- Holds the single bearing of an overhung drive wheel in the robot's suspension arm.
- Datum: the arm's outer face, on the wheel axis; outboard is positive.
- Arm: aluminium, 20 mm thick, bore 50 mm, four M5 threads on a 70 mm circle.
- Bearing: double-row, 17 x 40 x 17.5 mm, inner ring 24 mm outside. The shaft's shoulder, 23 mm in diameter, sets its outboard face at +3 mm. The hub must hold the outer ring both ways.
- Turning wheel flange, 104 mm in diameter, starts at +6 mm. A gearbox starts at -22 mm.
- Load: 590 N upward at +31.5 mm, with 130 N sideways at 75 mm radius.
- Dry indoor use; the bearing has its own seals.
- 200 a year.

About the bearing's middle, at -5.75 mm, the load makes 590 × 0.037 + 130 × 0.075 = 32 N m. The hub passes this to the arm through a close 50 mm pilot over the full 20 mm, and a flange 84 mm across. If the screws took it alone, each would see about 32 / (2 × 0.0495) = 320 N, little for an M5.

It is turned from free-cutting steel. Pilot, bearing seat, lip and circlip groove are cut in one chucking, so they run true to each other.

The flange is 5 mm thick, which leaves 1 mm to the wheel's flange. That gap has no room for screw heads, so the screws are countersunk. A 2 mm lip with a 35 mm bore stops the outer ring and stays clear of the inner ring and the shaft. A circlip in a 42.5 mm groove holds the other side, with 3.7 mm of wall left outside the groove.

The part in build123d (millimetres):

```python
"""Hub. z = 0 is the face that bears on the arm; the pilot fills the arm's bore, and holds the bearing between a lip and a circlip."""

from math import sqrt
from build123d import *

SIDES = (1, -1)  # signs of x for mirrored holes
CLEAR = {3: 3.4, 4: 4.5, 5: 5.5, 6: 6.6, 8: 9}  # clearance holes
SUNK_HEAD = {5: 11.2, 6: 13.44}  # ISO 10642
LEAD_IN = 0.5
ARM_X = 149
ARM_T = 20
ARM_HUB_R = 42
ARM_OUT = ARM_X + ARM_T / 2
PILOT_D, BOLT_CIRCLE = 50, 70  # of the hub
BEARING_D = 40
BEARING_W = 17.5
HUB_FLANGE_T, HUB_LIP, HUB_BORE = 5, 2, 35
HUB_PILOT_D, BEARING_SEAT = PILOT_D - 0.03, BEARING_D - 0.01  # f7 and M7
BEARING_X = ARM_OUT + HUB_FLANGE_T - HUB_LIP - BEARING_W
CIRCLIP_GROOVE = 42.5
CIRCLIP_GROOVE_W = 1.85
WHEEL_CIRCLE = 90


def both(*points):
    """The points and their mirror images across x = 0."""
    return [(side * x, y) for x, y in points for side in SIDES]


def grid(w, l):
    return both((w / 2, -l / 2), (w / 2, l / 2))


def above(points, z):
    return [Pos(x, y, z) for x, y in points]


FLANGE_BOLTS, WHEEL_BOLTS = (grid(circle / sqrt(2), circle / sqrt(2)) for circle in (BOLT_CIRCLE, WHEEL_CIRCLE))


def half_section(*points):
    """The outline (radius, z) of a turned piece."""
    with BuildSketch(Plane.XZ) as outline:
        Polygon(*points, align=None)
    return outline.sketch


HUB_GROOVE, HUB_SHOULDER = BEARING_X - ARM_OUT, HUB_FLANGE_T - HUB_LIP

c = LEAD_IN
with BuildPart() as hub:
    revolve(half_section(
        (BEARING_SEAT / 2 + c, -ARM_T), (HUB_PILOT_D / 2 - c, -ARM_T), (HUB_PILOT_D / 2, c - ARM_T), (HUB_PILOT_D / 2, 0), (ARM_HUB_R, 0), (ARM_HUB_R, HUB_FLANGE_T),
        (HUB_BORE / 2, HUB_FLANGE_T), (HUB_BORE / 2, HUB_SHOULDER), (BEARING_SEAT / 2, HUB_SHOULDER), (BEARING_SEAT / 2, c - ARM_T)), Axis.Z)
    with Locations((0, 0, HUB_GROOVE - CIRCLIP_GROOVE_W / 2)):
        Cylinder(CIRCLIP_GROOVE / 2, CIRCLIP_GROOVE_W, mode=Mode.SUBTRACT)
    with Locations(*above(FLANGE_BOLTS, HUB_FLANGE_T)):
        CounterSinkHole(CLEAR[5] / 2, SUNK_HEAD[5] / 2, HUB_FLANGE_T, 90)

result = hub.part
```
